Left leg of a walking toy. Heights are from the hip's axis; x runs outward from the robot's middle; mm.

It swings ±11.5° on a 3 mm pin, between a gearbox face at x 20.8 and a clip at 32.9. A crank's disc ends at x 22.9. Its 3 mm pin, on to x 25.9, circles at 3 mm radius round a point 15 above the hip and drives the leg. The arm's 3 mm pin comes from outside to x 27.4, about 12 up, and follows the leg. The motor's tabs, leads and capacitor stand out from the gearbox to x 22.1; the nearest tab is 3.9 ahead of the hip and 4.8 below it.

The foot turns on a 3 mm pin 35 below, between lugs at x 20.75 and 39.25. A bar, x 22.7–25.7 and 6.4 wide, moves parallel, 14 ahead.

The torso's floor, 22.5 below, has a slot from x 19.9 to 40.1, reaching 16.2 each way. In front it ends at 14.4 inward of x 24.2, and runs on for the bar, 4.6 wide from x 21.9 to 26.5, to 22.6. No 5 mm rod may enter at any angle. A child may push the foot with 67 N. 100,000 a year.

One slot can serve both pins: the crank's enters from inside, the arm's from outside. It is 3.2 mm wide and runs from 9.8 to 20 mm above the hip, because the crank's pin needs 10.5 to 19.5.

Shin and thigh are one ABS shell with 1.5 mm walls, open toward the robot's middle and moulded along x. A spine joins ankle and hip, 1 mm thick at its tip in the shin and 3 in the slim thigh. The thigh stands back to x 23.4 to clear the crank's disc and the motor's tabs, leads and capacitor. Only the hub and the spine stand further in: the hub's radius is 3 and the nearest tab is 6.2 from the hip; at that tab's height the spine comes 1.5 + 1.0 = 2.5 forward at full swing, and the tab is at 3.9.

Curved shrouds before and behind the shin, 26.5 mm about the hip, fill the floor's slot. They reach 44° from straight down. At full swing 32.5° remain, or 14.2 mm of the slot's 16.2, so no 5 mm rod enters. The front one is notched for the bar, which fills the gap itself: it leaves 2.8 mm inward of it and 2.2 behind. With the leg fully back, the bar's front edge is still 12.7 ahead at the floor, and from 14.4 on the floor's slot is only 4.6 mm wide, so no 5 mm rod enters there either.

Both bores are 3.12 mm over a straight 3 mm in the middle, and widen to the ends so that the core pins draw.

The model, in CadQuery:

```python
"""Left leg."""

import math
import cadquery as cq

WALL = 1.5
RIB = 1.0
DRAFT = 1.0
RIB_DRAFT = 0.55
BORE_DRAFT = 0.55
BURIED = 0.4  # ribs and bosses end this far under the skin
PLAY, PIN_PLAY = 0.2, 0.12  # running clearance of a moulded bearing; the close one is for the steel pins of the legs' parallelogram
LEG_HOLE_DRAFT = 2.2
HIP_Z, ANKLE_Z, PIVOT_D, HUB_D, BORE_LAND = 45, 10, 3, 6, 3
LEG_L = HIP_Z - ANKLE_Z
SHIN_X0, SHIN_X1, SHIN_Y, SHIN_EDGE = 21, 39, 9, 1.5
SHIN_Z0, SHIN_Z1, THIGH_Z0, THIGH_Z1 = -LEG_L - 3.5, -18.5, -13, 9.2  # from the hip
THIGH_X, THIGH_Y, LEVER_X0, LEVER_X1, LEVER_Y, HIP_HUB_X = 30.6, 4.7, 23.4, 29.8, 4.3, 32.7
SPINE_T = 3
SLOT_Z = (9.8, 20)  # above the hip
SHROUD_R, SHROUD_ANGLE, SHROUD_X = 26.5, 44, 37.5  # about the hip; it fills the torso's slot at every angle of the leg
BAR_X0 = 22.7
BAR_T = 3
BAR_X1 = BAR_X0 + BAR_T


def tan(degrees):
    return math.tan(math.radians(degrees))


def polar(r, degrees):
    return r * math.cos(math.radians(degrees)), r * math.sin(math.radians(degrees))


def rect(u0, u1, v0, v1, r=0):
    return [(u0, v0, r), (u1, v0, r), (u1, v1, r), (u0, v1, r)]


def both_sides(half):
    """Corners of a symmetric outline, from those of its one half."""
    return half + [(-c[0], *c[1:]) for c in reversed(half)]


def outline(workplane, corners, inset=0):
    """A closed wire through corners (u, v, radius), drawn in by inset."""
    if sum(a[0] * b[1] - b[0] * a[1] for a, b in zip(corners, corners[1:] + corners[:1])) < 0:
        corners = corners[::-1]
    points, bends = [cq.Vector(*c[:2]) for c in corners], []
    for k, corner in enumerate(corners):
        come = (points[k] - points[k - 1]).normalized()
        go = (points[(k + 1) % len(points)] - points[k]).normalized()
        turn = math.atan2(come.cross(go).z, come.dot(go))
        inward = cq.Vector(-come.y - go.y, come.x + go.x).normalized()
        at = points[k] + inward * (inset / math.cos(turn / 2))
        r = max(corner[2] - math.copysign(1, turn) * inset, 0) if corner[2:] and corner[2] else 0
        run = r * math.tan(abs(turn) / 2)
        middle = at + inward * math.copysign(r / math.cos(turn / 2) - r, turn)
        bends.append((at - come * run, middle, at + go * run, r))
    last = bends[-1][2]
    wire = workplane.moveTo(last.x, last.y)
    for start, middle, end, r in bends:
        wire = wire.lineTo(start.x, start.y)
        if r:
            wire = wire.threePointArc((middle.x, middle.y), (end.x, end.y))
    return wire.close()


def prism(corners, start, end, draft=DRAFT, inset=0):
    """A (y, z) outline extruded along x. It has its size at start, and narrows toward end by draft (widens, if that is negative)."""
    length = abs(end - start)
    if draft < 0:
        return prism(corners, end, start, -draft, inset + length * tan(draft))
    solid = outline(cq.Workplane("YZ", origin=(start, 0, 0)), corners, inset).extrude(length, taper=draft)
    return solid if end > start else solid.mirror("YZ", (start, 0, 0))


def rod(z, d, start, end, draft):
    """A round boss or hole along x, d across at start."""
    length = abs(end - start)
    way = cq.Vector(math.copysign(1, end - start), 0, 0)
    return cq.Workplane(obj=cq.Solid.makeCone(d / 2, d / 2 - length * tan(draft), length, cq.Vector(start, 0, z), way))


def leg_body(inset=0):
    """Shin and thigh as one, solid; z = 0 is the hip. The thigh lies inside the torso"""
    side_view = both_sides([(SHIN_Y, SHIN_Z0, 4.5), (SHIN_Y, SHIN_Z1, 20), (THIGH_Y, THIGH_Z1, 2)])
    front_view = [(0, -50), (SHIN_X1, -50), (SHIN_X1, SHIN_Z1, 3), (THIGH_X, THIGH_Z0, 3), (THIGH_X, 20), (0, 20)]
    front = outline(cq.Workplane("XZ", origin=(0, 2 * SHIN_Y, 0)), front_view, inset).extrude(4 * SHIN_Y)
    body = prism(side_view, SHIN_X0, SHIN_X1 + 1, inset=inset).intersect(front)
    if inset < SHIN_EDGE:
        # the rim of the faces that look outward
        outer = body.faces().filter(lambda face: face.normalAt().x > 0.5)
        body = outer.edges("(not |Y) or <Z or >Z").fillet(SHIN_EDGE - inset)
    return body


inside, bore = leg_body(BURIED), PIVOT_D + PIN_PLAY
ring = rod(0, 2 * SHROUD_R, SHIN_X0, SHROUD_X, RIB_DRAFT).cut(rod(0, 2 * (SHROUD_R - WALL), SHIN_X0, SHROUD_X, -RIB_DRAFT))
sector = [(SHIN_Y - 1, -SHROUD_R - 5), polar(SHROUD_R + 5, SHROUD_ANGLE - 90), polar(SHROUD_R - 5, SHROUD_ANGLE - 90), (SHIN_Y - 1, 5 - SHROUD_R)]

leg = leg_body().cut(leg_body(WALL))
for way in (1, -1):
    leg = leg.union(ring.intersect(prism([(way * y, z) for y, z in sector], SHIN_X0, SHROUD_X)))

# the thigh stands back from the gearbox, for the crank and the leads; the front shroud is notched for the bar
leg = leg.cut(
    cq.Workplane("XZ", origin=(0, 50, 0))
    .polyline([(SHIN_X0 - 1, SHIN_Z1 - 2), (LEVER_X0, SHIN_Z1 + 1.5), (LEVER_X0, 50), (SHIN_X0 - 1, 50)])
    .close()
    .extrude(100)
)
leg = leg.cut(prism(rect(-50, 0.4 - SHIN_Y, -SHROUD_R, SHIN_Z1 + 2), SHIN_X0 - 1, BAR_X1 + 0.5, LEG_HOLE_DRAFT))

# a spine from ankle to hip, thick where the thigh is slim, and ribs across the hip's hub
spine = both_sides([(RIB / 2, -LEG_L), (RIB / 2, SHIN_Z1 - 2), (SPINE_T / 2, THIGH_Z0 + 2), (SPINE_T / 2, 0)])
leg = leg.union(prism(spine, SHIN_X0 + 0.3, SHIN_X1, -RIB_DRAFT).intersect(inside))
for rib in (rect(-WALL / 2, WALL / 2, 0, THIGH_Z1), rect(-SHIN_Y, SHIN_Y, -WALL / 2, WALL / 2)):
    leg = leg.union(prism(rib, LEVER_X0, THIGH_X, -RIB_DRAFT).intersect(inside))

# the lever, with its slot for the crank's pin and the arm's
leg = leg.union(prism(both_sides([(LEVER_Y, THIGH_Z1 - 1.2), (LEVER_Y, SLOT_Z[1] + 2.4, 4)]), LEVER_X0, LEVER_X1))
leg = leg.cut(prism(rect(-(PIVOT_D + PLAY) / 2, (PIVOT_D + PLAY) / 2, *SLOT_Z, 1.5), LEVER_X0, LEVER_X1, -RIB_DRAFT))

for start in (SHIN_X0, HIP_HUB_X):
    leg = leg.union(rod(0, HUB_D, start, THIGH_X - 1, -DRAFT))
leg = leg.union(rod(-LEG_L, HUB_D - 0.4, SHIN_X0, SHIN_X1 - 1, -RIB_DRAFT))

for z, end in ((0, HIP_HUB_X), (-LEG_L, SHIN_X1)):  # each bore has a straight land, and draft to both ends
    x0, x1 = (SHIN_X0 + end - BORE_LAND) / 2, (SHIN_X0 + end + BORE_LAND) / 2
    mouth_r = bore / 2 + (x0 - SHIN_X0) * tan(BORE_DRAFT)
    leg = leg.cut(
        cq.Workplane("XZ", origin=(0, 0, z))
        .polyline([(SHIN_X0, 0), (end, 0), (end, mouth_r), (x1, bore / 2), (x0, bore / 2), (SHIN_X0, mouth_r)])
        .close()
        .revolve(360, (0, 0, 0), (1, 0, 0))
    )
    # the chamfer at its mouth
    leg = leg.cut(rod(z, bore + 0.1 + 2 * 0.3, SHIN_X0, SHIN_X0 + 2 * 0.3, 45))

result = leg
```
